- In a robot's cable drum, a 26 mm conduit lies on a fixed round floor, turns up in an upright loop of 82 mm radius and runs back above. This part guides its lower run on the outside.
- Datum: the drum's axis and the floor's top face.
- Conduit: centreline at 201 mm radius, lower run centred 15 mm up.
- Floor: steel sheet, 218 mm outer radius, in two halves that meet at the front. Each half carries one of these parts for good.
- Guidance is needed up to 126° to each side of the front.
- A shell of 221 mm inner radius turns round the floor, and guides the conduit higher up.
- A ceiling turns 194 mm above the floor.
- Only the conduit's own spring pushes on it.
- Quantity: 120 a year.

What matters here is a thin, smooth curve between a conduit and a turning shell. The conduit's outside is at 214 mm radius and the shell at 221, so the wall has 7 mm to live in.

A strip of 1.5 mm DC01, laser-cut and rolled, stands from 215.5 to 217 mm. That leaves 1.5 mm to the conduit, 4 mm to the shell and 1 mm of floor outside it for the weld.

It is 92 mm high, almost up to the middle of the loop at 97 mm, so it holds the lower run and the start of the bend. Above that the shell takes over. The shell stands 5.5 mm further out than the wall's inner face, so the bend leans over the wall's top edge and slides along it whenever the drum turns. A square edge would chafe the conduit, so the top edge and both ends are rounded to 0.5 mm before the wall is welded on. Both sides are rounded, so the strip can be rolled either way.

Each wall spans 0.2 to 126° from the front. The 0.2° keeps it clear of the joint between the floor's halves, so each half can be fitted with its wall already on.

The part in CadQuery (millimetres):

```python
"""Outer lane wall. On the floor only: above it, the drum's shell guides the outer lane"""

import math
import cadquery as cq

LANE_RADII = [171, 201, 141]
LANE_WALL = dict(t=1.5, h=92, off=14.5, span=(0.2, 126), edge=0.5)


def polar(r, angle):
    return r * math.cos(math.radians(angle)), r * math.sin(math.radians(angle))


def sector(inner, outer, start, end):
    """A part of a ring between two radii and two angles."""
    middle = (start + end) / 2
    return (
        cq.Workplane("XY")
        .moveTo(*polar(inner, start))
        .lineTo(*polar(outer, start))
        .threePointArc(polar(outer, middle), polar(outer, end))
        .lineTo(*polar(inner, end))
        .threePointArc(polar(inner, middle), polar(inner, start))
        .close()
    )


WALL_RADII = sorted(lane_r + LANE_WALL["off"] for lane_r in LANE_RADII)
r = WALL_RADII[2]

wall = sector(r, r + LANE_WALL["t"], *LANE_WALL["span"]).extrude(LANE_WALL["h"])
result = wall.edges("|Z or >Z").fillet(LANE_WALL["edge"])  # the conduit slides along the top; the foot's four edges stay square for the weld
```
